Inside each wrist joint the wires need a smooth, slowly turning tunnel, because the motor shaft round them spins at up to 3,030 rpm. Two 2.1 mm cores pass, and two twisted pairs of 1.6 mm each. They come with their plugs on, which go through one by one before the grommets are fitted; the largest of these is a flat oval, 8.7 x 5 mm, with fully rounded ends. The tunnel turns with the joint's output and also carries the output encoder.

From its front end: it is pressed into a 12 mm bore from 0 to 7 mm, and through a hardened seal sleeve, 12 mm bore, from 7 to 16. A spinning 14 mm bore surrounds it from 19.5 to 83.5: the wave generator's as far as 23.5, then the motor shaft's. A 1 mm shim (12.1 x 18) starts at 85.1, the encoder ring follows, and a 12 x 18 x 4 bearing sits from 89.6 to 93.6. Rubber grommets line both ends; each has a bead 0.4 high, 2.5 to 4 mm in from the end. There is no load beyond seal drag. Make 900 a year.

With no real load, the room between plugs and shaft decides the sizes. An outside of 13 mm leaves 0.5 mm to the spinning bore, and a 9.5 mm bore passes the 8.7 mm plug with 0.8 mm to spare and keeps 1.75 mm of wall. 6061 turns cleanly at that thickness and weighs little.

The front 16 mm are 12.02 mm across, a light press for both the flange and the seal sleeve. The step up to 13 mm stops the sleeve. At the rear a short 15° cone leads down to the shoulder for the shim. Behind it a 12.01 mm journal takes encoder ring and bearing, and ends 1 mm past the bearing.

Wires move at the ends each time the joint turns, so both mouths are rounded to 0.5 mm. Behind each lies a groove 0.4 mm deep for the grommet's bead. About 0.9 mm of wall remains there, the thinnest place, at the ends where almost no torque passes.

The part in FreeCAD (millimetres):

```python
"""Small cable tube. Its front end lies at z = 12, as z counts from the joint's output face."""

import math
import FreeCAD as App
import Part
from FreeCAD import Vector

PRESS = 0.02
JOURNAL_PRESS = 0.01
LIP_RAMP = 15
TRACK_L = 9
BEAD_AT = 2.5
BEAD_W = 1.5
BEAD_H = 0.4
MOUTH_R = 0.5
BEARING_WIDTH = 7
WAVE_SPRING = 1.5
BOARD = 1.6
READER_GAP = 0.5
DECK = 4
CODE_HUB = 0.5
OUTPUT_SHIM = 1


class Joint:
    """A joint module. z runs from the output face to the cap; the side port points along +x."""

    def __init__(self):
        self.spigot_h = self.ring_h + self.band_h
        self.nose_z = self.spigot_h + 0.5
        self.output_z = self.nose_z + self.floor
        self.race_z = self.output_z + self.output_h
        self.shield_z = self.race_z + self.race_h
        self.carrier_z = self.shield_z + self.flange
        self.sleeve_z = self.output_z + 2
        self.stack_z = self.carrier_z + 1.5 + self.winding
        self.stack_top = self.stack_z + self.stack
        self.rear_bearing_z = self.stack_top + self.winding + 1.5
        self.spring_z = self.rear_bearing_z + BEARING_WIDTH
        self.brake_z = self.spring_z + WAVE_SPRING + self.lip
        self.reader_z = self.brake_z + self.pillars[0]
        self.output_ring_z = self.reader_z + BOARD + READER_GAP
        self.deck_z = self.output_ring_z + self.code_h + CODE_HUB
        self.deck_top = self.deck_z + DECK
        self.tube_top = self.deck_top + 1
        self.tube_ends = [App.Placement(Vector(0, 0, self.nose_z), App.Rotation(Vector(1, 0, 0), 180)),
                          App.Placement(Vector(0, 0, self.tube_top), App.Rotation())]


class Small(Joint):
    ring_h, band_h = 3.5, 8
    floor = 5
    race_h, output_h = 17, 9.5
    stack, winding = 14, 4
    flange, lip = 2.5, 1.5
    tube_bearing = (12, 18)  # 6701
    code_h, tube_d, tube_bore = 3, 13, 9.5  # encoder rings and cable tube
    pillars = (15, 5)


SMALL = Small()


def profile(*corners):
    """A closed outline through (radius, z) corners; a third number chamfers that square corner or, if negative, rounds it."""
    points = [Vector(c[0], 0, c[1]) for c in corners]
    sizes = [c[2] if len(c) == 3 else 0 for c in corners]
    ends = []
    for i, p in enumerate(points):
        start = p + (points[i - 1] - p).normalize() * abs(sizes[i])
        stop = p + (points[(i + 1) % len(points)] - p).normalize() * abs(sizes[i])
        ends.append((start, stop))
    edges = []
    for i, p in enumerate(points):
        start, stop = ends[i]
        edges.append(Part.LineSegment(ends[i - 1][1], start).toShape())
        if sizes[i] > 0:
            edges.append(Part.LineSegment(start, stop).toShape())
        elif sizes[i] < 0:
            middle = p + (start - p + stop - p) * (1 - math.sqrt(0.5))
            edges.append(Part.Arc(start, middle, stop).toShape())
    return Part.Face(Part.Wire(edges))


def ramp(rise):
    """The length of a cone, at LIP_RAMP degrees to the axis, over which the radius changes by rise."""
    return rise / math.tan(math.radians(LIP_RAMP))


def bead_groove(j, end):
    r, far = j.tube_bore / 2, -BEAD_AT - BEAD_W
    return Part.makeCylinder(r + BEAD_H, BEAD_W, Vector(0, 0, far)).transformed(end.toMatrix())


j = SMALL

bore, r, seat, journal = j.tube_bore / 2, j.tube_d / 2, (j.tube_d - 1 + PRESS) / 2, (j.tube_bearing[0] + JOURNAL_PRESS) / 2
front, rear, rise = j.sleeve_z + TRACK_L, j.output_ring_z - OUTPUT_SHIM, (j.tube_d - j.tube_bearing[0]) / 6
outline = profile((bore, j.nose_z, -MOUTH_R), (seat, j.nose_z, 0.3), (seat, front), (r, front), (r, rear - ramp(rise)), (r - rise, rear),
                  (journal, rear), (journal, j.tube_top, 0.3), (bore, j.tube_top, -MOUTH_R))
part = outline.revolve(Vector(0, 0, 0), Vector(0, 0, 1), 360)
for end in j.tube_ends:
    part = part.cut(bead_groove(j, end))

result = part
Part.show(result)
```
